This block is the lower half of a flow cell: it wraps a sample stream in clean sheath liquid and leads both into a quartz cuvette. Origin: the cell's axis on the optical plate's top; x along the laser beams, y toward the collecting lens, z up.
- Plate: 10 mm thick, 12 mm hole on the axis, M3 threads at (±12, -9).
- Cuvette: 6 mm square, lower end at z = 13, sides parallel to x and y, inlet 2.5 mm wide. An O-ring 2.5 x 1 seals it.
- Spacers for the upper half stand at z = 14 over the M3 threads.
- Glass capillary: 1.6 mm outside, rising on the axis to z = 12.5. Its 1/4-28 nut must be reached from under the plate.
- Sheath: 2 mL/min through a 1/4-28 fitting, from the front (-y).
- Lens, centred on z = 20: 10 mm across from y = 3.5, 20 mm across from y = 9.
- 3 bar; diluted bleach.
- 400 a year.

Sample and sheath must meet on the cuvette's axis, so one block locates cuvette, capillary and plate. It is milled from PEEK, which resists bleach and holds the 1/4-28 threads.

A spigot 11.96 mm across centres the block in the plate. It runs through all 10 mm, so the capillary's nut screws in from below.

On top, a pocket 6.05 mm square and 1 mm deep keeps the cuvette square to the beams. Its corners are relieved, because a round cutter can't leave them sharp. The O-ring lies in a gland 0.8 mm deep, so it is squeezed by 20% while the quartz stands on the pocket's floor.

The sheath enters from the front into a 2.5 mm bore. Round the 1.6 mm capillary this leaves a ring 0.45 mm wide, in which the liquid rises to the cuvette. Below z = 6 the bore narrows to 1.8 mm and guides the glass.

The block reaches 16 mm forward of the axis but only 8 mm back, which clears the lens body by 1 mm. Its top at 14 mm passes 1 mm under the lens's nose.

The model, in FreeCAD:

```python
"""Sheath manifold."""

import FreeCAD as App
import Part
from FreeCAD import Vector

UP = Vector(0, 0, 1)
DOWN = Vector(0, 0, -1)
FRONT = Vector(0, -1, 0)
CLEAR = {3: 3.4, 4: 4.5}


def at(way, *points):
    """Places for holes and for what goes in them; way points out of the hole."""
    return [(Vector(*point), way) for point in points]


PORT_D, PORT_DEPTH, PORT_THREAD, PORT_CORE = 6.35, 6.5, 5.1, 5.45
PLATE_T = 10
MANIFOLD, SHEATH_H, WASTE_H, SPACER_L, CELL_PILOT, CELL_SINK = (-18, 18, -16, 8), 14, 10, 12, 12, 3
CUVETTE_W = 6
SHEATH_BORE = 2.5
SEAT_DEPTHS = (1, 1.2)
CAPILLARY_D = 1.6
CELL_SCREWS = at(UP, *[(x, -9, SHEATH_H + SPACER_L + WASTE_H - CELL_SINK) for x in (-12, 12)])
SHEATH_PORTS = [*at(FRONT, (0, MANIFOLD[2], SHEATH_H / 2)), *at(DOWN, (0, 0, -PLATE_T))]


def drill(shape, places, d, depth):
    return shape.cut([Part.makeCylinder(d / 2, depth, point, -way) for point, way in places])


def port(shape, places):
    shape = drill(shape, places, PORT_D, PORT_THREAD)
    return drill(shape, places, PORT_CORE, PORT_DEPTH)


def block(x0, x1, y0, y1, z0, z1):
    return Part.makeBox(x1 - x0, y1 - y0, z1 - z0, Vector(x0, y0, z0))


def rod(d, z0, z1):
    return Part.makeCylinder(d / 2, z1 - z0, Vector(0, 0, z0))


def cuvette_seat(depth):
    """A square pocket with relieved corners keys the cuvette; in its floor is the gland of an O-ring 2.5 x 1."""
    half = (CUVETTE_W + 0.05) / 2
    corner = (CUVETTE_W - 1.2) / 2
    room = block(-half, half, -half, half, -depth, 0)
    reliefs = [
        Part.makeCylinder(1.1, depth, Vector(x, y, -depth))
        for x in (-corner, corner)
        for y in (-corner, corner)
    ]
    return room.multiFuse([*reliefs, rod(4.9, -1.8, 0)]).removeSplitter()


manifold = block(*MANIFOLD, 0, SHEATH_H)
# it centres the cell in the plate, and brings the capillary's nut out below it
manifold = manifold.fuse(rod(CELL_PILOT - 0.04, -PLATE_T, 0)).removeSplitter()
# the cuvette stands on this floor
manifold = manifold.cut(cuvette_seat(SEAT_DEPTHS[0]).translated(Vector(0, 0, SHEATH_H)))
manifold = port(manifold, SHEATH_PORTS)
manifold = manifold.cut(rod(CAPILLARY_D + 0.2, -PLATE_T - 1, SHEATH_H + 1))
# the sheath rises here, round the capillary
manifold = drill(manifold, at(UP, (0, 0, SHEATH_H)), SHEATH_BORE, SHEATH_H / 2 + 1)
manifold = drill(manifold, SHEATH_PORTS[:1], 1.2, -MANIFOLD[2])
manifold = drill(manifold, CELL_SCREWS, CLEAR[3], 60)

result = manifold.removeSplitter()
Part.show(result)
```
